- Filler neck of a 40 L spray tank on a drone.
- Datum: the face on which the lid's seal presses, z up.
- Tank: polyethylene, 3 mm wall. Its round neck, 206 mm across with a 5 mm rounded edge, has a flat top at z -18 with a 186 mm hole.
- Lid: bought, with an internal thread of 206 x 4 mm and an 18 mm skirt. Its flat seal is 3 mm thick and spans 188 to 206 mm.
- A basket sieve hangs inside: lip 186 mm across and 2 mm thick, basket 179 mm. The lip must not lift the seal.
- The tank is vented, so the lid is only hand tight.
- The joint to the tank must stay tight against pesticide for years.
- 200 a year.

The tight joint to a polyethylene tank settles the material: HDPE welds to it, while glue hardly holds. The ring is round, so it can be spun on the tank until the faces melt. A spigot of 185.6 mm, as deep as the 3 mm wall, centres it in the hole meanwhile.

Turning gives a true thread, 206 x 4 mm, and a flat seal face in one setting, and at 200 a year it needs no mould.

The sieve's lip drops into a seat 187 mm across and 2.5 mm deep, so it lies 0.5 mm below the seal face and cannot hold the lid off. Below the seat the bore is 180 mm, just wide enough for the basket and narrow enough to carry the lip. The top edge is chamfered to 201 mm to start the lid's thread, which leaves a sealing land 7 mm wide.

CAD program (FreeCAD, mm):

```python
"""Neck ring. It carries the lid's thread, 206 x 4, and the face for its seal; the sieve's lip lies sunk inside that face."""

import FreeCAD as App
import Part
from FreeCAD import Vector

TANK_WALL = 3
NECK_D = 206
LID_SKIRT = 18
NECK_HOLE_D = 186
NECK_BORE = 180
SIEVE_SEAT_D = 187
SIEVE_LIP = 2


def turned(profile):
    """The half section of a round piece, from (diameter, z) corners."""
    points = [Vector(d / 2, 0, z) for d, z in profile]
    return Part.Face(Part.makePolygon(points + points[:1]))


NECK_RING = [(NECK_D - 5, 0), (NECK_D, -1.5), (NECK_D, -LID_SKIRT), (NECK_HOLE_D - 0.4, -LID_SKIRT), (NECK_HOLE_D - 0.4, -LID_SKIRT - TANK_WALL), (NECK_BORE, -LID_SKIRT - TANK_WALL),
             (NECK_BORE, -SIEVE_LIP - 0.5), (SIEVE_SEAT_D, -SIEVE_LIP - 0.5), (SIEVE_SEAT_D, 0)]

ring = turned(NECK_RING).revolve(Vector(0, 0, 0), Vector(0, 0, 1), 360)

result = ring
Part.show(result)
```
